Each of a survey drone's four rotor arms folds sideways through 90°, and this is the fixed half of the hinge, 800 a year, used outdoors. Taking z along the boom toward the spread arm, with the fold pin at z = 0 and 8 mm off the axis, it ends a carbon boom of 22 x 20 mm whose notched end lies at z = -26; the arm's plug is 23 mm across, stops against it at z = 3.5 and brings a tongue that makes 5.1 mm with a loose disc spring on each side, on an M3 shouldered pin with a 3.97 mm head. A sleeve with 12 mm of M25 x 1.5 thread and a 23.08 mm bore then screws over the joint to carry the rotor's 33 N at z = 256, and three 2.2 mm wires run through the middle, in a nylon bush of 9.4 x 8.4 mm that is bonded in from z = 3.5 back to -2.

Thread, spigot and bore share one axis, so the socket is turned, then the fork is milled. I choose 7075-T6, hard anodised, because the thread is worked at every set-up.

A 19.9 mm spigot, 26 mm long, is bonded into the boom. Where it begins, 33 N at 282 mm gives 9.3 N m; with a 16 mm bore that is about 21 MPa. A reamed hole at z = -29 takes a 2 mm key, which clocks the socket in the boom's notch.

The M25 thread runs from z = -20 to -8 and ends in a relief groove. Ahead of it the nose is 23 mm, so the sleeve slides over. The wires pass a 9.5 mm bore, whose bush keeps them off the metal edges as the arm folds.

The fork is 5.4 mm wide with a 0.7 lead-in, so the springs enter unloaded. One cheek is tapped M3, the other reamed to 4 for the pin's head. The outer corner is rounded at 3.3 mm about the pin, 0.2 inside the plug's face, which lets the arm swing.

The part in FreeCAD (millimetres):

```python
"""Hinge socket."""

import math
import FreeCAD as App
import Part
from FreeCAD import Vector

KEY_HOLE_D = 2.02
KEY_DEPTH = 3
PIN_OFFSET = 8
PIN_D = 3
PIN_GUIDE = 4
FOLD_SPRING = (3.2, 6, 0.5, 0.55)  # disc springs beside the tongue keep the arm where it is put: bore, outside, thickness, fitted height
SPRING_FREE, FORK_PLAY, FORK_LEAD = 0.65, 0.3, 0.7  # they go into the fork unloaded, with this play and lead-in, and the pin's head then presses them
SPRING_SEAT = (6.1, 0.3, 1.5)  # their cradles in the tongue: diameter, depth, and where the horns end
KNUCKLE_D, KNUCKLE_FACE, KNUCKLE_BORE = 23, 3.5, 9.5  # outside diameter, the face's distance from the pin along the arm, and bore
CORNER_R, CORNER_RAMP = KNUCKLE_FACE - 0.2, 3  # the socket's corner stays clear of the plug's face through the swing, and runs out into the stop
LOCK_THREAD = 25
THREAD_SPAN = (-20, -8)
RELIEF_W, RELIEF_D, COLLAR_END = 3, 22.6, -26
SPIGOT_D, SPIGOT_END, SPIGOT_BORE, SPIGOT_FLOOR = 19.9, -52, 16, -12
TONGUE_T = 4.4
FORK_FLOOR = -3.6
EYE_W = TONGUE_T - 2 * SPRING_SEAT[1]
PIN_SHOULDER = EYE_W / 2 + FOLD_SPRING[3]
FORK = (-PIN_SHOULDER, EYE_W + 2 * SPRING_FREE + FORK_PLAY - PIN_SHOULDER)  # faces of the tapped cheek and of the one that guides the head
EDGE = 0.5  # lead-in chamfers


def rod(a, b, d):
    axis = Vector(*b) - Vector(*a)
    return Part.makeCylinder(d / 2, axis.Length, Vector(*a), axis)


def polygon_face(points):
    return Part.Face(Part.makePolygon(points + points[:1]))


def socket_profile():
    """Outside of the hinge socket as (radius, z), from its face back."""
    nose, thread, tenon = KNUCKLE_D / 2, LOCK_THREAD / 2, SPIGOT_D / 2
    t0, t1 = THREAD_SPAN
    return [(nose - EDGE, KNUCKLE_FACE), (nose, KNUCKLE_FACE - EDGE), (nose, t1), (thread, t1 - 1), (thread, t0), (RELIEF_D / 2, t0),
            (RELIEF_D / 2, t0 - RELIEF_W), (thread, t0 - RELIEF_W), (thread, COLLAR_END), (tenon, COLLAR_END),
            (tenon, SPIGOT_END + EDGE), (tenon - EDGE, SPIGOT_END)]


profile = socket_profile() + [
    (SPIGOT_BORE / 2, SPIGOT_END), (SPIGOT_BORE / 2, SPIGOT_FLOOR),
    (KNUCKLE_BORE / 2, SPIGOT_FLOOR + (SPIGOT_BORE - KNUCKLE_BORE) / 2 / math.tan(math.radians(59))),
    (KNUCKLE_BORE / 2, KNUCKLE_FACE)]
socket = polygon_face([Vector(r, 0, z) for r, z in profile]).revolve(Vector(0, 0, 0), Vector(0, 0, 1), 360)

# fork, with a lead-in at its mouth
cheeks = [[Vector(0, y, FORK_FLOOR), Vector(0, y, KNUCKLE_FACE - FORK_LEAD), Vector(0, y + way * FORK_LEAD, KNUCKLE_FACE)]
          for y, way in zip(FORK, (-1, 1))]
socket = socket.cut(polygon_face(cheeks[1] + cheeks[0][::-1]).extrude(Vector(KNUCKLE_D, 0, 0)))

# the outer corner is rounded about the pin, for the plug to swing past
pin = Vector(PIN_OFFSET, -12, 0)
mid = CORNER_R * math.sqrt(0.5)
arc = Part.Arc(pin + Vector(0, 0, CORNER_R), pin + Vector(mid, 0, mid), pin + Vector(CORNER_R, 0, 0)).toShape()
outline = Part.makePolygon([pin + Vector(x, 0, z) for x, z in (
    (CORNER_R, 0), (6, 0), (6, 6), (-CORNER_RAMP, 6), (-CORNER_RAMP, KNUCKLE_FACE), (0, CORNER_R))])
corner = Part.Face(Part.Wire([arc] + outline.Edges))
socket = socket.cut(corner.extrude(Vector(0, 24, 0)))

for y, d in ((-12, PIN_D), (12, PIN_GUIDE)):  # tapped M3, and reamed
    socket = socket.cut(rod((PIN_OFFSET, 0, 0), (PIN_OFFSET, y, 0), d))
socket = socket.cut(rod((0, 0, COLLAR_END - KEY_DEPTH), (12, 0, COLLAR_END - KEY_DEPTH), KEY_HOLE_D))

result = socket
Part.show(result)
```
